The helmet of a toy robot has an armoured ear piece that sweeps back into a blade above the crown. This is the one on the robot's right; 100,000 a year.

Distances outward are from the head's centre plane, the others from the upper hole's axis. The helmet cap has that hole, 4 mm across. The face shell has another, 3.5 mm forward and 10.6 mm down. Both surfaces lie about 30 mm out, with 1.8 mm walls. A separate horn fills the space between blade and helmet. Its outer face leans from 33.4 mm out, 6.4 mm up, to 34.7 mm out, 26.4 mm up. It has a 2.7 mm hole, 16.5 mm rearward and 12.9 mm up.

The head's rear shell must still slide off straight rearward. The crown is about 20 mm up. A child may lean on blade and horn together with 110 N. No fastener may show.

No fastener may show, so the fin is glued, and its pegs place it and share the load. It is moulded in ABS.

One peg goes into the cap and one into the face shell, so the fin also ties these two together. Each is 3.85 mm across, which leaves a glue line in the 4 mm hole. They are cored to walls of about 1 mm, and wider shoulders round their roots add glued area. In the shoulders the walls are about 1.7 mm, as thick as the ear's own, where about 1 mm would keep the outer face from sinking. So the coring only lessens the sink marks over the pegs; look for them on the first mouldings.

The ear is hollow toward the head, with walls of about 1.7 mm. The blade is solid, about 2.4 mm thick, and flat inside where the horn is glued on. A small peg there, 2.4 mm across, locates the horn.

The inner side is cut 0.15 mm clear of the cap, the face and the rear shell's path. How the glued joints take 110 N has to be tested.

The part in CadQuery (millimetres):

```python
"""Right fin. x = 0 is the head's centre plane, the robot's right is -x and its face looks toward -y. The upper hole's axis lies at y = -1.5, z = 134.6."""

import math
import cadquery as cq

DRAFT = 1
NECK_Y = 1.5
BROW_Z, CAP_SEAM = 131, 11.5
MASK = [(103, -21, 17.5, 0.55, 0.55), (107.3, -25.5, 20.8, 0.55, 0.56), (113, -31, 24, 0.55, 0.57), (122.5, -36.6, 27, 0.55, 0.58), (134, -39, 29, 0.56, 0.6)]
JAW = [(103, -22.5, 21.5, 0.56, 0.56), (106.5, -26.2, 24.7, 0.56, 0.56), (113, -32, 28.4, 0.54, 0.54), (122, -35, 30.6, 0.56, 0.6), (134, -36, 31.4, 0.56, 0.6)]
CHEEK_SIDE = [(-5, 98), (-10, 116), (-9, 138), (8, 138), (8, 98)]
NAPE = [(103, 14.5, 21.5, 0.7, 0.7), (108.5, 21.5, 26.1, 0.71, 0.7), (116.5, 27.8, 29.5, 0.74, 0.72), (125.5, 31.8, 31, 0.79, 0.77),
        (137, 33.2, 31.6, 0.82, 0.81), (144, 32.4, 31.2, 0.8, 0.8), (150, 30.6, 29.6, 0.77, 0.78), (157, 27, 26, 0.75, 0.76)]
HELMET_PLAN = [(31.4, 12.5), (30.6, 0), (26.5, -20), (21, -36), (17.5, -40), (9, -43.3), (0, -43.3)]
HELMET = [(122, -38, 31.2), (144.8, -43.3, 31.4), (156.5, -36.5, 23.5)]
HELMET_RISE = 0.18
HELMET_ROOF = [(-46, 139.6), (-29, 146.3), (-11, 151), (CAP_SEAM + 2, 154.2)]  # y, z on the centre line
NAPE_ROOF = [(-1, 154.6), (12, 153.6), (26, 151), (36, 148.2)]
CROWN_R = 110
FIN_SIDE = [(-15.3, 117.8), (1.8, 118.5), (13.4, 127), (11.7, 131.8), (26.4, 155.8), (26.4, 160.3), (24.2, 161), (10.5, 150.3), (0.9, 141), (-20, 127)]
FIN_RADII = [1, 1, 1, 0, 2, 1.2, 1.2, 8, 0, 1]
FIN_FACETS = [[(30.7, -20, 127), (30.6, -15.3, 117.8), (35.6, 1, 132)], [(36, 2, 132), (36.2, 12, 131), (37.6, 25, 160)],
              [(35.8, 0, 129), (32.3, 1.8, 118.5), (34.6, 13.4, 127)], [(34.6, 0.9, 141), (36.3, 2, 139.8), (36.2, 23, 161)]]
FIN_BLADE, BLADE_STEP = [(2, 144), (8, 139.8), (13, 131.8), (32, 150), (30, 166), (15, 166)], 0.6
HORN_SIDE = [(11.7, 131.8), (26.4, 155.8), (26.4, 160.3), (24.2, 161), (10.5, 150.3), (0.9, 141)]
HORN_SEAM = [(33.4, 0, 141), (33.4, 10, 141), (34.7, 0, 161)]
EAR_X = 22
EAR_RECESS = [(24.2, 119.2), (29.3, 119.2), (29.3, 125.6), (24.2, 125.6)]
FIN_PEGS, FIN_PEG_D, FIN_PEG_X, FIN_PEG_FLOORS = [(-1.5, 134.6), (-5, 124)], 4, 27.8, (33.2, 31.4)  # one in the cap and one in the face shell
HORN_PEG, HORN_PEG_D = (15, 147.5), 2.5
PEG_WALL, PEG_PLAY = 1.1, 0.1  # the pegs are hollow; the play is their glue line


def slope(degrees):
    return math.tan(math.radians(degrees))


def outset(points, by):
    """The polygon with every side moved outward."""
    sides = list(zip(points, points[1:] + points[:1]))
    turn = math.copysign(1, sum(a[0] * b[1] - a[1] * b[0] for a, b in sides))
    normals = [cq.Vector(b[1] - a[1], a[0] - b[0]).normalized() * turn for a, b in sides]
    moved = [cq.Vector(*p) + (m + n) * (by / (1 + m.dot(n))) for p, m, n in zip(points, normals[-1:] + normals, normals)]
    return [(p.x, p.y) for p in moved]


def outline(points, x, radii):
    """The closed side outline at this x, with its corners rounded."""
    corners = [cq.Vector(x, y, z) for y, z in points]
    rounds = []
    for a, p, b, r in zip(corners[-1:] + corners, corners, corners[1:] + corners[:1], radii):
        u, v = (a - p).normalized(), (b - p).normalized()
        half = u.getAngle(v) / 2
        reach = r / math.tan(half)
        rounds.append((p + u * reach, p + (u + v).normalized() * (r / math.sin(half) - r), p + v * reach))
    edges = []
    for (start, middle, end), r, following in zip(rounds, radii, rounds[1:] + rounds[:1]):
        if r:
            edges.append(cq.Edge.makeThreePointArc(start, middle, end))
        edges.append(cq.Edge.makeLine(end, following[0]))
    return cq.Wire.assembleEdges(edges)


def prism(points, start, end, draft=0, radii=None, grow=0):
    """The side outline, true to size at x = start, drawn to x = end and narrowing by the draft."""
    if not draft:
        return cq.Workplane("YZ", origin=(start, 0, 0)).polyline(outset(points, grow)).close().extrude(end - start)
    radii = radii or [0] * len(points)
    far = grow - abs(end - start) * slope(draft)
    rings = [outline(outset(points, by), x, radii) for x, by in ((start, grow), (end, far))]
    return cq.Workplane(obj=cq.Solid.makeLoft(rings, True))


def peg(at, d, start, end, draft):
    """A round boss or core pin along x, d across at start and narrowing toward end."""
    length = abs(end - start)
    way = cq.Vector(math.copysign(1, end - start), 0, 0)
    return cq.Workplane(obj=cq.Solid.makeCone(d / 2, d / 2 - length * slope(draft), length, cq.Vector(start, *at), way))


def beyond(a, b, c, inside, shift=0):
    """A large block on the far side of the plane through three corners, seen from a point inside."""
    a, b, c = cq.Vector(*a), cq.Vector(*b), cq.Vector(*c)
    normal = (b - a).cross(c - a).normalized()
    normal = normal * math.copysign(1, normal.dot(a - cq.Vector(*inside)))
    return cq.Workplane(cq.Plane(origin=a + normal * shift, normal=normal)).rect(400, 400).extrude(100)


def eased(rows, z):
    """The row at any height, on curves that pass through the given rows and never overshoot them."""
    rates = [[(v - u) / (b[0] - a[0]) for u, v in zip(a, b)] for a, b in zip(rows, rows[1:])]
    slopes = [rates[0], *([2 * p * q / (p + q) if p * q > 0 else 0 for p, q in zip(a, b)] for a, b in zip(rates, rates[1:])), rates[-1]]
    k = min(max(sum(r[0] <= z for r in rows) - 1, 0), len(rows) - 2)
    h = rows[k + 1][0] - rows[k][0]
    t = min(max((z - rows[k][0]) / h, 0), 1)
    past = z - rows[k][0] - t * h
    return [(1 + 2 * t) * (1 - t) ** 2 * a + t * (1 - t) ** 2 * h * p + t * t * (3 - 2 * t) * b + t * t * (t - 1) * h * q + past * (p if t == 0 else q)
            for a, b, p, q in zip(rows[k], rows[k + 1], slopes[k], slopes[k + 1])]


def stations(rows, grow, outward):
    """Rows at even steps along the surface, moved outward by grow; outward gives the sign of each size after z."""
    def moved(z):
        row = eased(rows, z)
        near = [(eased(rows, z + grow * math.sin(k * math.pi / 40)), grow * math.cos(k * math.pi / 40)) for k in range(-19, 20)]
        for i, sign in enumerate(outward, 1):
            row[i] = sign * max(sign * r[i] + reach for r, reach in near)
        return row
    z0, z1 = rows[0][0], rows[-1][0]
    fine = [moved(z0 + (z1 - z0) * k / 80) for k in range(81)]
    run = [0]
    for a, b in zip(fine, fine[1:]):
        run.append(run[-1] + math.dist(a[:len(outward) + 1], b[:len(outward) + 1]))
    count = min(3 * len(rows) - 3, 26)
    even = []
    for k in range(count):
        s = run[-1] * k / count
        i = sum(r <= s for r in run) - 1
        even.append(moved(fine[i][0] + (fine[i + 1][0] - fine[i][0]) * (s - run[i]) / (run[i + 1] - run[i])))
    return even + [fine[-1]]


def bow(left):
    """A closed plan: the spline of these control points, from the left of the seam to the tip, and its mirror image."""
    spans = len(left) - 3
    knots = [0] * 3 + [*range(spans + 1)] + [spans] * 3
    points, tangents = [], []
    for u in range(spans + 1):
        j = min(u, spans - 1)
        d = [cq.Vector(*p) for p in left[j:j + 4]]
        for r in (1, 2, 3):
            if r == 3:
                tangents.append((d[3] - d[2]) * 3)
            for i in range(3, r - 1, -1):
                low, high = knots[i + j], knots[i + j + 4 - r]
                d[i] = d[i - 1] + (d[i] - d[i - 1]) * ((u - low) / (high - low))
        points.append(d[3])
    points += [cq.Vector(-p.x, p.y, p.z) for p in points[-2::-1]]
    tangents += [cq.Vector(t.x, -t.y, -t.z) for t in tangents[-2::-1]]
    curve = cq.Edge.makeSpline(points, tangents=tangents, parameters=[float(k) for k in range(2 * spans + 1)], scale=False)
    return cq.Wire.assembleEdges([curve, cq.Edge.makeLine(points[-1], points[0])])


def head_plan(z, tip, half, across, along, seam):
    """It leans away from the seam by the draft."""
    lean = slope(DRAFT) * along * abs(tip - seam)
    return bow([(half, seam + math.copysign(1, seam - tip), z), (half - lean, seam + along * (tip - seam), z), (across * half, tip, z), (0, tip, z)])


def head_form(rows, seam, grow):
    way = math.copysign(1, rows[0][1] - seam)
    form = cq.Solid.makeLoft([head_plan(*row, seam) for row in stations(rows, grow, (way, 1))])
    return cq.Workplane(obj=form).intersect(cq.Workplane().box(100, 60, 100).translate((0, seam + 30 * way, 130)))


def under_roof(line, grow):
    """All that lies under a roof with this centre line, crowned from side to side."""
    half = 36
    sag = CROWN_R - math.sqrt(CROWN_R ** 2 - half ** 2)
    def arch(y, z):
        corners = [cq.Vector(half, y, z - sag), cq.Vector(half, y, 95), cq.Vector(-half, y, 95), cq.Vector(-half, y, z - sag)]
        crown = cq.Edge.makeThreePointArc(corners[3], cq.Vector(0, y, z), corners[0])
        return cq.Wire.assembleEdges([crown, *(cq.Edge.makeLine(a, b) for a, b in zip(corners, corners[1:]))])
    return cq.Workplane(obj=cq.Solid.makeLoft([arch(y, z + grow * 1.03) for y, z in line]))


def helmet_space(grow):
    """Above the brow line and forward of the cap's seam."""
    return prism([(-55, BROW_Z - 1), (CAP_SEAM, BROW_Z + 0.2), (CAP_SEAM, 170), (-55, 170)], -45, 45, grow=grow)


def face_mass(grow):
    cheeks = head_form(JAW, NECK_Y, grow).intersect(prism(CHEEK_SIDE, -40, 40, grow=grow))
    return head_form(MASK, NECK_Y, grow).union(cheeks)


def helmet_mass(grow):
    (wide, rear), long = HELMET_PLAN[0], HELMET_PLAN[0][1] - HELMET_PLAN[-1][1]
    plans = []
    for (z, tip, half), lift, spread in zip(HELMET, (0, 0.25, 0), (1.05, 1.05, 1.3)):
        plan = [(x / wide * (half + grow * spread), rear + (y - rear) / long * (rear - tip + grow * spread)) for x, y in HELMET_PLAN]
        plans.append(bow([(x, y, z + grow * lift + HELMET_RISE * y) for x, y in plan]))
    return (
        cq.Workplane(obj=cq.Solid.makeLoft(plans, True))
        .intersect(under_roof(HELMET_ROOF, grow))
        .intersect(cq.Workplane().box(80, 60, 40).translate((0, CAP_SEAM - 30, 145)))
    )


def nape_mass(grow):
    return (
        head_form(NAPE, NECK_Y, grow)
        .intersect(under_roof(NAPE_ROOF, grow))
        .edges()
        .filter(lambda edge: edge.BoundingBox().ylen > 15 and edge.BoundingBox().zmin > 140)
        .fillet(4 + grow)
    )


def fin_mass(grow=0):
    mass = prism(FIN_SIDE, 39, EAR_X + grow, -0.7 if grow else -DRAFT, None if grow else FIN_RADII, grow - 0.1)
    for corners in FIN_FACETS:
        mass = mass.cut(beyond(*corners, (25, 0, 132), grow))
    return mass


def head_clearance():
    """Fin and horn are cut to face and helmet, and to the way along which the rear shell comes off between them."""
    seam = nape_mass(0.15).faces("<Y").val()
    rear = cq.Workplane(obj=cq.Solid.extrudeLinear(seam, cq.Vector(0, 40, 0)))
    return [face_mass(0.15), helmet_mass(0.15).intersect(helmet_space(0.3)), rear.cut(helmet_space(-0.15))]


def hollow_peg(at, d, tip, root):
    """A peg with a lead-in, for a hole of this size."""
    way = math.copysign(1, root - tip)
    return peg(at, d - PEG_PLAY - 0.05, tip, root, -0.55).intersect(peg(at, d - 0.8, tip, tip + way * 15, -45))


def peg_core(at, d, tip, floor):
    return peg(at, d - 2 * PEG_WALL, tip, floor, DRAFT)


def horn_space():
    """Where the horn lies behind the fin's blade."""
    (y0, z0), (y1, z1) = HORN_SIDE[-1], HORN_SIDE[0]
    reach = [(2 * y0 - y1, 2 * z0 - z1), (2 * y1 - y0, 2 * z1 - z0), (45, 160), (20, 175)]
    return prism(reach, 15, 40).cut(beyond(*HORN_SEAM, (0, 0, 150)))


def ear_front(depth, lean=0):
    """All that lies less deep than this behind the ear's front face."""
    (y0, z0), (y1, z1) = FIN_SIDE[0], FIN_SIDE[-1]
    return beyond((EAR_X, y0, z0), (EAR_X + 10, y0 + 10 * slope(lean), z0), (EAR_X, y1, z1), (0, 0, 130), -depth)


def ear_recess():
    recess = cq.Workplane("XZ", origin=(0, -10, 0)).polyline(EAR_RECESS).close().extrude(35).edges("|Y").fillet(0.5)
    return recess.intersect(ear_front(0.6))


def make_left_fin():
    hollow = fin_mass(-1.7).cut(ear_front(2.1, DRAFT)).cut(prism(HORN_SIDE[:1] + [(40, 140), (30, 175), (-5, 146)], 40, 15, DRAFT))
    fin = fin_mass().cut(hollow)
    for at in FIN_PEGS:  # the pegs' shoulders, glued to the head
        fin = fin.union(peg(at, FIN_PEG_D + 1, 29, 38, -DRAFT).intersect(fin_mass(-0.8)))
    fin = fin.cut(prism(FIN_BLADE, 35, 39, -30).intersect(beyond(*FIN_FACETS[1], (25, 0, 132), -BLADE_STEP)))
    fin = fin.cut(horn_space())
    for form in head_clearance():
        fin = fin.cut(form)
    fin = fin.cut(ear_recess())
    for at in FIN_PEGS:
        fin = fin.union(hollow_peg(at, FIN_PEG_D, FIN_PEG_X, 38).intersect(fin_mass(-0.8)))
    for at, floor in zip(FIN_PEGS, FIN_PEG_FLOORS):
        fin = fin.cut(peg_core(at, FIN_PEG_D, FIN_PEG_X, floor))
    return fin.union(peg(HORN_PEG, HORN_PEG_D - PEG_PLAY, 32, 35, -DRAFT))


result = make_left_fin().mirror("YZ")
```
